On a microscope's base, the user turns this part to open and close the iris that limits the lit field. Heights count from the top of the base, radii from the light's axis.

- It turns on an aluminium neck, 49.96 mm across and 10 mm high. Above that a filter holder, 49.8 mm across, ends at 13 mm; its mouth stays free.
- The neck's housing reaches down to 22 mm above the axis of a 30 W halogen lamp, so it gets hot.
- An M2 x 10 screw with a 3.8 mm head links the part to the iris. It lies radially at the rear, 4.5 mm high, through a slot in the neck. The iris's thread starts at 19.8 mm radius and needs 2.5 mm of screw.
- Swing: 45 degrees each way, against an estimated 30 N mm.
- Air vents begin 40 mm behind the axis and stay open.
- Wiped with 70% ethanol.
- 3,000 a year.

The grip should be wide, but the screw is short. So the ring has two walls under one 2 mm top: a hub that runs on the neck and a 73 mm skirt for the fingers.

The hub is 54 mm outside. The screw's head rests on it at 27 mm radius and its end reaches 17 mm, which puts 19.8 - 17 = 2.8 mm into the iris. A 4.2 mm hole in the skirt lets the head through to the hub.

At 36.5 mm radius the skirt clears the vents by 3.5 mm, and the iris needs only 30 / 36.5 = 0.8 N at the rim. Twenty-four shallow flutes give grip.

The ring is moulded in glass-filled PA6, which stays stiff on a hot neck where ABS would soften sooner. Walls of about 2 mm throughout cool evenly, and all of them have draft. Both radial holes are drilled afterwards, so the mould needs no side core. Thirty-one ticks, 3 degrees apart, cover the swing at the front.

The part in CadQuery (millimetres):

```python
"""Field ring. z = 0 lies 1 mm above the top of the base; +y is the rear."""

import cadquery as cq

NECK_D = 50
IRIS_PIN_Z = 3.5
D, TOP = 73, 11
TICK_W, TICK_DEEP = 0.45, 0.15


def turned(points):
    """Revolves a closed (r, z) profile about z."""
    return cq.Workplane("XZ").polyline(points).close().revolve(360, (0, 0, 0), (0, 1, 0))


skirt = turned([
    (D / 2, -0.5),
    (D / 2 - 0.2, TOP - 0.8),
    (D / 2 - 1, TOP),
    (NECK_D / 2 + 1, TOP),
    (NECK_D / 2 + 1, TOP - 2),
    (D / 2 - 2.4, TOP - 2),
    (D / 2 - 2.2, -0.5),
])
neck = turned([
    (NECK_D / 2 + 2, -0.5),
    (NECK_D / 2 + 2.15, TOP),
    (NECK_D / 2 + 0.075, TOP),
    (NECK_D / 2 + 0.2, -0.5),
])
ring = skirt.union(neck)

# Round grip grooves from (r, z) to (r, z).
count, foot, top = 24, (37.2, -1), (37, 11.5)
run = cq.Vector(top[0] - foot[0], 0, top[1] - foot[1])
groove = (
    cq.Workplane(cq.Plane(origin=(foot[0], 0, foot[1]), xDir=(0, 1, 0), normal=run))
    .circle(2.4 / 2)
    .extrude(run.Length)
)
for k in range(count):
    ring = ring.cut(groove.rotate((0, 0, 0), (0, 0, 1), (k + 0.5) * 360 / count))

for k, a in enumerate(range(-135, -44, 3)):
    start = 32 if k % 5 else 31
    tick = (
        cq.Workplane("XY")
        .box(34 - start, TICK_W, 2 * TICK_DEEP, centered=(False, True, True))
        .translate((start, 0, TOP))
        .rotate((0, 0, 0), (0, 0, 1), a)
    )
    ring = ring.cut(tick)

for y, d, depth in [(37, 4.2, 6), (28, 2.1, 4)]:
    ring = ring.cut(cq.Workplane("XZ", origin=(0, y, IRIS_PIN_Z)).circle(d / 2).extrude(depth))

result = ring
```
